A robot's elbow housing has a window at the back, through which a motor is fitted. Design its closure.

Datum: the window's centre, seen from behind.

- Window: 120 wide, 108 high, in a flat milled aluminium face; the rim is 12 mm thick.
- The face reaches 76 mm to the right, 74 to the left, 63 up and 64 down. Its upper corners are rounded, 28 mm on the right and 44 on the left. Below it a round barrel bulges out toward the rear.
- The motor ends 17 mm inside the face, so nothing pushes on the closure.
- It swings with the arm and must not rattle or catch on a fixture.
- IP40, indoors. Fitters remove it for motor work.
- One per robot, 1,000 robots a year.

Nothing presses on the lid from inside, so it can be shallow: 12 mm high with a 3 mm wall, injection moulded in ABS. That keeps a swinging part light and leaves little to catch.

Its outline, 148 x 124 mm, follows the face 1 to 3 mm inside the edges. The upper corners are rounded 27 and 43 mm to match the housing's. The rim then lands on metal all round the window.

Four M4 screws, two on each side, stop it from rattling. They stand in the strips beside the window, with more than 4 mm of aluminium between thread and opening. The upper screw on the left sits 14 mm lower than that on the right, because the larger corner radius begins there. Each has a notch open to the side.

The walls lean 5° and the outer edge is rounded 6 mm. The gate is on the lower rim's side.

The model, in CadQuery:

```python
"""Rear lid. The window's centre is at (26, -168); seen from behind, x runs to the left and y down. The milled face is z = 0."""

import math
import cadquery as cq

DRAFT = 1.5
SLOPE = math.tan(math.radians(DRAFT))
COVER_WALL, NOTCH_R = 3, 4.6

METRIC = {3: (0.5, 5.5, 2.5, 3.4, 6.5), 4: (0.7, 7, 3, 4.5, 8), 5: (0.8, 8.5, 4, 5.5, 9.5), 6: (1, 10, 5, 6.6, 11), 8: (1.25, 13, 6, 9, 14), 10: (1.5, 16, 8, 11, 18), 12: (1.75, 18, 10, 13.5, 20),
          14: (2, 21, 12, 15.5, 23)}
REAR_LID_H = 12
REAR_LID_SHAPE = [(-49, -106, 12), (99, -106, 12), (99, -230, 43), (-49, -230, 27)]  # y points down
REAR_LID_EARS = [(-42.5, -130, 180), (-42.5, -188, 180), (92.5, -130, 0), (92.5, -174, 0)]


def outline(corners):
    """A rectangle; the third number rounds that corner."""
    corners = corners[::-1]  # counterclockwise
    path = cq.Workplane("XY")
    for k, (x, y, radius) in enumerate(corners):
        start, end = [
            tuple(c + radius * (n[i] - c) / math.dist((x, y), n[:2]) for i, c in enumerate((x, y)))
            for n in (corners[k - 1], corners[(k + 1) % len(corners)])
        ]
        # the arc's middle lies on the diagonal from the corner to the arc's centre
        middle = tuple(c + (s + e - 2 * c) * (1 - math.sqrt(0.5)) for c, s, e in zip((x, y), start, end))
        path = path.lineTo(*start) if k else path.moveTo(*start)
        path = path.threePointArc(middle, end)
    return path.close()


def cover_body(shape, high, edge, draft, ears, wall=0):
    """The outside of a cover with a notch for each screw, or with a wall the room inside it."""
    rim = outline(shape)
    if wall:
        rim = rim.offset2D(-wall)
    body = rim.extrude(high - wall, taper=draft).faces(">Z").edges().fillet(edge - wall)

    floor = -1 if wall else COVER_WALL
    notch_w = 2 * (NOTCH_R + wall + (high + 1 - COVER_WALL) * SLOPE)
    notch = (
        cq.Workplane("XY", origin=(0, 0, high + 1))
        .center(15, 0)
        .slot2D(30 + notch_w, notch_w)
        .extrude(floor - high - 1, taper=DRAFT)
    )
    for x, y, way in ears:
        body = body.cut(notch.rotate((0, 0, 0), (0, 0, 1), way).translate((x, y, 0)))

    if wall:
        reach = NOTCH_R + wall + 0.5

        def notch_rim(e):
            """An edge between a notch and the top or side, not one within the notch or on the floor."""
            c = e.Center()
            near = any(abs(c.x - x) < reach and abs(c.y - y) < reach for x, y, _ in ears)
            return near and c.z > 0.1 and e.BoundingBox().zlen < high - wall - 1

        body = body.edges().filter(notch_rim).fillet(COVER_WALL / 2)
    return body


REAR_LID_GATE = (25, -106)
GATE_W, GATE_H = 4, COVER_WALL / 2

form = (REAR_LID_SHAPE, REAR_LID_H, 6, 5, REAR_LID_EARS)

# the gate's flat stands 0.1 proud of the rim
flat = (
    cq.Workplane("XY", origin=(*REAR_LID_GATE, 0))
    .center(0, -0.45)
    .rect(GATE_W, 1.1)
    .extrude(GATE_H)
)
screw_holes = (
    cq.Workplane("XY")
    .pushPoints([(x, y) for x, y, _ in REAR_LID_EARS])
    .circle(METRIC[4][3] / 2)
    .extrude(COVER_WALL)
)

result = (
    cover_body(*form)
    .union(flat)
    .cut(cover_body(*form, wall=COVER_WALL))
    .cut(screw_holes)
)
```
